- Round work face, 300 mm, of a hand-cranked rotary table; takes 16 mm T-slot clamping sets.
- It turns on a ground iron land, radius 125 to 140 mm, the datum for heights. The land's oil groove, 3.5 mm wide at radius 132.5 mm, is fed from a 6 mm ball oiler in the rim.
- Clamp screw heads beside the rim reach 48.5 mm; the face stands above them, at most 65 mm high.
- Centre: a 56.01 mm taper sleeve with a 62 mm crown, 12 mm thick, sunk 0.2 mm.
- Below: a worm wheel's 150.05 mm hub enters 5 mm; four M8 screws on a 131 mm circle reach 17 mm.
- A V-ring, 8 mm high, needs a 280 mm seat and room to 295 mm.
- Two clamp toes, 48 mm wide, 6 mm thick, reach in to radius 144 mm and press down at 19 mm, 1.5 kN each.
- A fixed pointer reads degrees.
- Load 2,500 N; coolant, chips; 22 kg at most.
- 600 a year.

Cast iron slides well on an oiled iron land, and sand casting gives the hollow underside. The land's 9,600 mm² carries 2,500 N at 0.26 MPa.

The table is 50 mm thick, which puts its face 1.5 mm above the clamp heads. Six T-slots, 26 mm deep, leave 24 mm of iron below. A ring 12 mm deep is cast out of the underside. It saves about 1.9 kg and still leaves 12 mm under the slots.

The clamps press on the lower flank of a rim groove, 8 mm high and 7 mm deep. That flank lies 5 mm below the slot floors, so no slot interrupts it. Between it and the V-ring's pocket are 11 mm of iron: 1,500 × 7 / (48 × 11² / 6) = 11 MPa.

Sleeve seat, wheel register and underside are turned in one chucking, so taper and wheel share an axis. The 360 degree lines are cut below the groove, 2.6 mm apart. A cross-drilled oilway joins the rim oiler to the land.

The part in CadQuery (millimetres):

```python
"""Table."""

import cadquery as cq
import math

STOCK = 3
EDGE = 0.5
TABLE_D = 300
TABLE_H = 50
GROOVE_D, GROOVE_Z, GROOVE_W = 286, 19, 8
SLOTS, SLOT_ENDS, SLOT_EDGE = 6, (63, 84), 0.8
SLOT_W, SLOT_HEAD_W, SLOT_HEAD_H, SLOT_DEPTH = 16, 27, 11.5, 26  # standard T-slot 16, for M14 T-nuts
RINGS, RING_DEPTH = range(49, 130, 20), 0.9
RELIEF_D, RELIEF_DEPTH, REGISTER = (172, 246), 12, 5
V_RING_D = 280
V_RING_H = 8
V_RING_ROOM = 7.5
SKIRT_GAP = 0.3
LAND_OIL_R, LAND_OILWAY_D, RIM_OILER_ANGLE, RIM_OILER_Z = 132.5, 4, 90, 38
DEGREE_TICKS = [(a, 8 if a % 10 == 0 else 6 if a % 5 == 0 else 4) for a in range(360)]
DEGREE_LINE = 0.3
CROWN_D = 62
CROWN_H = 12
CROWN_SUNK = 0.2
SEAT_D = 56
WHEEL_HUB_D = 150
WHEEL_PCD = 131
WHEEL_SCREWS = 4


def engraving(d, ticks, width):
    """A scale's lines for a rim, cut with a 60 degree point, from its edge at z = 0."""
    depth = width * math.cos(math.radians(30))
    point = cq.Face.makeFromWires(cq.Wire.makePolygon(
        [cq.Vector(d / 2 - depth, 0, 0), cq.Vector(d / 2 + depth, -width, 0), cq.Vector(d / 2 + depth, width, 0)],
        close=True))
    return cq.Compound.makeCompound([
        cq.Solid.extrudeLinear(point, cq.Vector(0, 0, length)).rotate(cq.Vector(0, 0, 0), cq.Vector(0, 0, 1), angle)
        for angle, length in ticks])


def table_relief():
    """Section of the ring that is cast hollow under the table."""
    height = RELIEF_DEPTH + STOCK
    return (
        cq.Sketch()
        .trapezoid((RELIEF_D[1] - RELIEF_D[0]) / 2, height, 80)
        .vertices(">Y")
        .fillet(6)
        .reset()
        .moved(cq.Location(cq.Vector(sum(RELIEF_D) / 4, height / 2 - STOCK, 0)))
    )


step, lip, skirt = TABLE_H - CROWN_SUNK - CROWN_H, GROOVE_Z + GROOVE_W, V_RING_D + 2 * V_RING_ROOM
bore = CROWN_D + 0.2
table = (
    cq.Workplane("XZ")
    .polyline([
        (SEAT_D / 2, REGISTER), (WHEEL_HUB_D / 2, REGISTER),
        (WHEEL_HUB_D / 2, EDGE), (WHEEL_HUB_D / 2 + EDGE, 0),
        (V_RING_D / 2, 0), (V_RING_D / 2, V_RING_H), (skirt / 2, V_RING_H), (skirt / 2, SKIRT_GAP),
        (TABLE_D / 2, SKIRT_GAP), (TABLE_D / 2, GROOVE_Z), (GROOVE_D / 2, GROOVE_Z),
        (GROOVE_D / 2, lip), (TABLE_D / 2, lip),
        (TABLE_D / 2, TABLE_H - 1), (TABLE_D / 2 - 1, TABLE_H),
        (bore / 2 + SLOT_EDGE, TABLE_H), (bore / 2, TABLE_H - SLOT_EDGE),
        (bore / 2, step), (SEAT_D / 2 + 1, step), (SEAT_D / 2, step - 1),
    ])
    .close()
    .revolve(360, (0, 0, 0), (0, 1, 0))
)
table = table.cut(cq.Workplane("XZ").placeSketch(table_relief()).revolve(360, (0, 0, 0), (0, 1, 0)))
table = table.cut(
    cq.Workplane("XZ")
    .pushPoints([(r, TABLE_H) for r in RINGS])
    .polygon(4, 2 * RING_DEPTH)
    .revolve(360, (0, 0, 0), (0, 1, 0))
)

for k, end in enumerate(SLOT_ENDS):
    for width, z, height, taper in ((SLOT_W, TABLE_H, -SLOT_DEPTH, 0), (SLOT_HEAD_W, TABLE_H - SLOT_DEPTH, SLOT_HEAD_H, 0),
                                    (SLOT_W + 2 * SLOT_EDGE, TABLE_H, -SLOT_EDGE, 45)):
        table = table.cut(
            cq.Workplane("XY", origin=(0, 0, z))
            .polarArray(TABLE_D / 2 + end, 360 / SLOTS * k, 360, SLOTS // 2)
            .slot2D(TABLE_D + width, width)
            .extrude(height, taper=taper)
        )

table = table.cut(
    cq.Workplane("XY", origin=(0, 0, REGISTER))
    .polarArray(WHEEL_PCD / 2, 45, 360, WHEEL_SCREWS)
    .circle(8 / 2)
    .extrude(14)
)

# oilway from the rim to the land
oilway = (
    cq.Workplane("YZ", origin=(TABLE_D / 2, 0, RIM_OILER_Z))
    .circle(6 / 2)
    .extrude(-(TABLE_D / 2 - LAND_OIL_R + 3))
    .union(cq.Workplane("XY", origin=(LAND_OIL_R, 0, 0)).circle(LAND_OILWAY_D / 2).extrude(RIM_OILER_Z))
)
table = table.cut(oilway.rotate((0, 0, 0), (0, 0, 1), RIM_OILER_ANGLE))

table = table.cut(cq.Workplane(obj=engraving(TABLE_D, DEGREE_TICKS, DEGREE_LINE)))

result = table
```
